An oblong suction plate for lifting stone needs a replaceable flexible edge, 400 a year plus spares. The plate is 930 x 320 with half-round ends and 6 mm thick; counting from the gripped slab's face, its underside is at 12 mm. A separate rubber ring, 944 x 334 outside, 21 mm wide and 5 mm thick, is glued in from 8 to 13 mm, and a soft sponge face is glued below it at 8. Four clips press the edge down from above, with their undersides at 26. It must go on without dismantling the plate, take rain, sun and stone edges, and stay airtight at 0.8 bar below atmosphere. Our budget rules out tools with moving slides.

A joint in the ring would be the first place to leak, so the seal is moulded endless, in EPDM for its weather resistance. Its outside is 950 x 340.

In section it is an L. The wall is 10 thick beside the plate, and a flange reaches 20 mm over the plate's top. The flange's underside is at 17 while the plate's top is at 18, so the clips squeeze it by 1 mm. Below the plate the wall thins to a 3 mm skirt, which forms a rebate round the glued ring and covers its edge.

Because that ring is separate, the section only grows wider toward the top. A two-plate compression mould can then open without slides. Ring and sponge are glued on first, and the whole seal is then stretched over the plate's rim. The flange's top edges have 1.5 mm chamfers.

The part in CadQuery (millimetres):

```python
"""Seal. An endless ring round the plate's rim. With its lip and sponge face glued on it is the spare part, which is stretched over the plate and held by the clips."""

import cadquery as cq

THICK = 6
SEAL_LENGTH, SEAL_WIDTH, SEAL_TOP = 950, 340, 26
SEAL_WALL = 10
SEAL_FLANGE = 30
SEAL_SKIRT = 3
SPONGE_TOP = 8
SEAL_GRIP = 1  # flange and lip are each this tight on the plate
PLATE_Z = 12
PLATE_TOP = PLATE_Z + THICK


def seal_ring(outer, inner, z0, z1):
    """A band that follows the seal, between two distances from its outside."""
    return (
        cq.Workplane("XY", origin=(0, 0, z0))
        .slot2D(SEAL_LENGTH - 2 * outer, SEAL_WIDTH - 2 * outer)
        .slot2D(SEAL_LENGTH - 2 * inner, SEAL_WIDTH - 2 * inner)
        .extrude(z1 - z0)
    )


result = (
    seal_ring(0, SEAL_FLANGE, SPONGE_TOP, SEAL_TOP)
    .faces(">Z")
    .edges()
    .chamfer(1.5)
    .cut(seal_ring(SEAL_WALL, 2 * SEAL_FLANGE, 0, PLATE_TOP - SEAL_GRIP))
    .cut(seal_ring(SEAL_SKIRT, 2 * SEAL_FLANGE, 0, PLATE_Z + SEAL_GRIP))  # the rebate for the lip
)
```
